Two micro servos swivel the rotor heads at one end of a small quadcopter. This lid closes their bay and carries them, so that both lift out with it.

Datum: the servos' common output axis is y, x runs along the body, z is up.

- Bay: the body is a tee here, with arms along y and a stem toward +x that holds the craft's spine, a tube. Arms and stem are 36 × 34 mm with 7 mm bevels, and 14 mm radii join them in plan. The opening lies above z = 10, to x = 35 and y = ±33. Recesses 12 mm wide run on to y = ±45, floor at z = 15, with M3 inserts at y = ±39.
- Servos: cases 12 mm high, x −6 to 17; ear holes at x = −8.5 and 19.5; ears' inner faces at y = ±15.
- Horns: y 26 to 28.5, 7 mm wide at the axis, flanks opening 5° upward, top at z = 11. They must be stopped at ±18°, against 0.26 N m.
- 12 mm shafts turn on the same axis from y = 25.5 outward.

Everything this lid carries hangs from one side, so it prints in ASA on its top, with the posts standing up and no supports. It follows the body's outline with 0.3 mm of play.

Four posts, 5.3 × 7 mm, reach down past the servo axis. Their outer faces lie at y = ±15 and meet the ears, with 1.7 mm pilot holes for the screws. They leave 0.3 mm beside each case. At stall the ears push and pull with 0.26/0.028 = 9 N, along the posts.

The stops are a 6 mm thick bulkhead over each horn, in one piece with the roof. Its notch is the outline that the horn sweeps between −18° and +18°. A stalled horn presses with 29 N on about 3 mm², or 10 MPa, which ASA bears. The bulkhead ends at z = 6.5, 0.5 mm above the shaft.

Two tongues, 2 mm thick, take the M3 screws.

The model, in FreeCAD:

```python
"""Tee lid. Closes the servo bay and carries both servos, which lift out with it"""

import math
import FreeCAD as App
import Part
from FreeCAD import Vector

SWIVEL_STOP = 18
M3_CLEAR = 3.4
PRINT_PLAY = 0.3
TEE_W, TEE_H, BEVEL = 36, 34, 7
TEE_END, TEE_STEM, TEE_FLARE = 58.5, 58, 14
TEE_WALL = 2.2
BAY_X = 35
BAY_Y = 33
TONGUE_W, TONGUE_END, TONGUE_T, LID_SCREW_Y = 12, 45, 2, 39
STOP_W, STOP_T, STOP_LOW = 28, 6, 6.5  # the lid's bulkhead over each horn
SERVO_L = 23
SERVO_SHAFT = 6
SERVO_EAR = 15
SERVO_PITCH = 28
SERVO_PILOT = 1.7
SERVO_MID = SERVO_L / 2 - SERVO_SHAFT
SERVO_SCREWS = [SERVO_MID - SERVO_PITCH / 2, SERVO_MID + SERVO_PITCH / 2]
HORN_Y = 26
HORN_T = 2.5
HORN_W = 7
HORN_TOP = 11
HORN_TAPER = 5


def wedge(width, low, top):
    """The horn's outline, so wide at the axis."""
    slope = math.tan(math.radians(HORN_TAPER))
    points = [Vector(side * (width / 2 + slope * z), 0, z) for side, z in ((-1, low), (1, low), (1, top), (-1, top))]
    return Part.Face(Part.makePolygon(points + points[:1]))


def tee_plan(inset):
    """The stem points along +x."""
    half = TEE_W / 2 - inset
    flare = TEE_FLARE + inset
    centre = half + flare
    middle = centre - flare * math.sqrt(0.5)
    stem = Part.makePolygon([
        Vector(centre, -half, 0),
        Vector(TEE_STEM, -half, 0),
        Vector(TEE_STEM, half, 0),
        Vector(centre, half, 0),
    ])
    bar = Part.makePolygon([
        Vector(half, centre, 0),
        Vector(half, TEE_END, 0),
        Vector(-half, TEE_END, 0),
        Vector(-half, -TEE_END, 0),
        Vector(half, -TEE_END, 0),
        Vector(half, -centre, 0),
    ])
    upper = Part.Arc(Vector(centre, half, 0), Vector(middle, middle, 0), Vector(half, centre, 0)).toShape()
    lower = Part.Arc(Vector(half, -centre, 0), Vector(middle, -middle, 0), Vector(centre, -half, 0)).toShape()
    return Part.Face(Part.Wire(stem.Edges + [upper] + bar.Edges + [lower]))


def tee_skin(inset=0):
    """The tee's outer body, or the same drawn in by a wall."""
    high = TEE_H / 2 - inset
    skin = tee_plan(inset).translated(Vector(0, 0, -high)).extrude(Vector(0, 0, 2 * high))
    rims = [e for e in skin.Edges if abs(abs(e.CenterOfMass.z) - high) < 0.01]
    sides = [e for e in rims if abs(e.CenterOfMass.y) < TEE_END - 1 and e.CenterOfMass.x < TEE_STEM - 1]
    return skin.makeChamfer(BEVEL - 0.6 * inset, sides)


def hatch(play):
    """The room that the lid takes out of the tee: its seam lies in the crease of the upper bevel."""
    x, y = BAY_X - play, BAY_Y - play
    room = Part.makeBox(2 * x, 2 * y, BEVEL + 1, Vector(-x, -y, TEE_H / 2 - BEVEL))
    x, y = TONGUE_W / 2 - play, TONGUE_END - play
    tongue = Part.makeBox(2 * x, 2 * y, TONGUE_T + 1, Vector(-x, -y, TEE_H / 2 - TONGUE_T))
    tongue = tongue.makeFillet(3, [e for e in tongue.Edges if e.BoundBox.ZLength > 1])
    return room.fuse(tongue).removeSplitter()


roof = TEE_H / 2 - TEE_WALL + 0.5
post_w, post_l, post_low, shoulder = 5.3, 7, -3.5, 12

# the room in which a horn swings from stop to stop
horns = [
    wedge(HORN_W, 0, TEE_H / 2).rotated(Vector(0, 0, 0), Vector(0, 1, 0), angle).extrude(Vector(0, STOP_T, 0))
    for angle in (-SWIVEL_STOP, 0, SWIVEL_STOP)
]
swept = horns[0].multiFuse(horns[1:])
swept = swept.common(Part.makeCylinder(HORN_TOP + 1.5, STOP_T, Vector(0, 0, 0), Vector(0, 1, 0))).removeSplitter()

lid = tee_skin().common(hatch(PRINT_PLAY))
lid = lid.common(tee_plan(0.6).extrude(Vector(0, 0, TEE_H)))  # a land in place of a feather edge
lid = lid.cut(tee_skin(TEE_WALL))

# a post under each servo ear
offset_x = SERVO_L / 2 + PRINT_PLAY + post_w / 2
offset_y = SERVO_EAR - post_l / 2
posts = [
    Part.makeBox(post_w, post_l, roof - post_low,
                 Vector(SERVO_MID + i * offset_x - post_w / 2, j * offset_y - post_l / 2, post_low))
    for i in (-1, 1) for j in (-1, 1)
]
lid = lid.multiFuse(posts).removeSplitter()
for x in SERVO_SCREWS:
    lid = lid.cut(Part.makeCylinder(SERVO_PILOT / 2, 2 * SERVO_EAR, Vector(x, -SERVO_EAR, 0), Vector(0, 1, 0)))

# the horn's stops are one bulkhead with roof and bevels
roof_x = STOP_W / 2 + shoulder - roof
stop = Part.Face(Part.makePolygon([
    Vector(-STOP_W / 2, 0, STOP_LOW),
    Vector(STOP_W / 2, 0, STOP_LOW),
    Vector(STOP_W / 2, 0, shoulder),
    Vector(roof_x, 0, roof),
    Vector(-roof_x, 0, roof),
    Vector(-STOP_W / 2, 0, shoulder),
    Vector(-STOP_W / 2, 0, STOP_LOW),
])).extrude(Vector(0, STOP_T, 0)).cut(swept)
stops = [stop.translated(Vector(0, s * (HORN_Y + HORN_T / 2) - STOP_T / 2, 0)) for s in (-1, 1)]
lid = lid.multiFuse(stops).removeSplitter()

for s in (-1, 1):
    lid = lid.cut(Part.makeCylinder(M3_CLEAR / 2, TONGUE_T, Vector(0, s * LID_SCREW_Y, TEE_H / 2 - TONGUE_T)))

result = lid.removeSplitter()
Part.show(result)
```
